- Carrying handle at one end of a display plate that bears a small robot arm. Two people lift the plate, one at each end.
- Mates with the aluminium plate at two holes, Ø8.1 and 12 mm deep, 122 mm apart. The plate's top face is the datum.
- The loaded plate weighs 10.3 kg. One handle may briefly take all of it, about 100 N.
- A bare hand needs at least 30 mm between plate and grip.
- Part of the arm swings down over one handle, so keep it low.
- Used in laboratories and in transit.
- Six a year.

The holes suggest a round rod that simply drops in, so I bend the handle from 8 mm rod. Aluminium 5052-H32 bends cold without cracking and welds well to the plate.

The grip's centreline is 37 mm above the plate. That leaves 33 mm for the fingers and keeps the top at 41 mm. It is still too high for the arm's full swing of 90°: the arm's drum would meet the handle at 73°. The hand's 30 mm lets the grip come down by only 3 mm, which doesn't cure it, so on this plate the arm's controller must stay set to stop at 67.5°. Both corners have a 36 mm radius, 4.5 times the rod's diameter, so one simple former makes both. Between them stays a straight grip of 50 mm.

Taken as a plain beam across the 122 mm, 100 N gives 100 × 122 / 4 = 3,050 N·mm. An 8 mm rod has a section modulus of 50 mm³, so the stress is 61 MPa, about a third of the alloy's yield. The welded legs share the bending, so the real figure is lower. At the plate, welding softens the rod to a yield of about 90 MPa. If the plate hangs from one handle, the pull bends each leg there sideways with 100 × 37 / 2 = 1,850 N·mm, or 37 MPa, which is still under half of that.

Each leg fills its hole's full 12 mm, which holds the handle upright for welding.

The model, in CadQuery:

```python
"""Handle."""

import cadquery as cq

HANDLE_D = 8
HANDLE_SPAN = 122
HANDLE_H = 37
HANDLE_BEND = 36
HANDLE_SINK = 12

half = HANDLE_SPAN / 2
path = (
    cq.Workplane("YZ")
    .moveTo(-half, -HANDLE_SINK)
    .lineTo(-half, HANDLE_H - HANDLE_BEND)
    .tangentArcPoint((HANDLE_BEND, HANDLE_BEND))
    .lineTo(half - HANDLE_BEND, HANDLE_H)
    .tangentArcPoint((HANDLE_BEND, -HANDLE_BEND))
    .lineTo(half, -HANDLE_SINK)
)
handle = (
    cq.Workplane("XY", origin=(0, -half, -HANDLE_SINK))
    .circle(HANDLE_D / 2)
    .sweep(path)
)

result = handle
```
